A motor's rotor is a pack of steel cores and ring magnets, glued on a shaft and pushed against a collar. This part holds the pack from the other end while the glue cures, and stays there. Like magnet poles face each other in the pack, so parts of it push apart once magnetised.

- Shaft: stainless steel, Ø25.96 mm, plain behind the pack but for a keyway 5 mm wide.
- The last core's flat face is the datum. A bearing starts 6 mm behind it and may not be touched, whatever the pack's length.
- A fixed ring of Ø63 mm inside surrounds the space.
- It may not draw flux from the last core.
- Up to 95 °C; 5,000 a year.

A press fit holds at any point along the shaft, so the spacer follows the pack whatever its length. A nut would need a thread, and a snap ring a groove at a fixed place.

It is turned from 6061-T6, which is non-magnetic and cheap to cut. At 4 mm long it leaves 2 mm to the bearing. Its 44 mm rim gives the last core a broad seat, well inside the fixed ring.

The bore is 0.05 mm under the shaft. That gives about 50 MPa of pressure over 270 mm²; with a friction of 0.12 it grips with some 1.6 kN, to be tested against the magnets' push. The stress round the bore is about 105 MPa, under half the yield. At 95 °C aluminium outgrows the shaft by about 0.012 mm, so most of the grip remains.

A 0.5 mm chamfer in the bore, on the core's side, leads it on.

The part in CadQuery (millimetres):

```python
"""Rotor spacer. Pressed on behind the last core (z = 0), it holds the pack against the shaft's collar"""

import cadquery as cq

LEAD = 0.5  # lead-in chamfers
CORE_BORE, GLUE_GAP = 26, 0.04
SPACER_L, SPACER_D, SPACER_PRESS = 4, 44, 0.05

CORE_SEAT = CORE_BORE - GLUE_GAP
SPACER_BORE = CORE_SEAT - SPACER_PRESS

r, rim = SPACER_BORE / 2, SPACER_D / 2
spacer = (
    cq.Workplane("XZ")
    .polyline([(r + LEAD, 0), (rim, 0), (rim, SPACER_L - LEAD), (rim - LEAD, SPACER_L), (r, SPACER_L), (r, LEAD)])
    .close()
    .revolve(360, (0, 0), (0, 1))
)

result = spacer
```
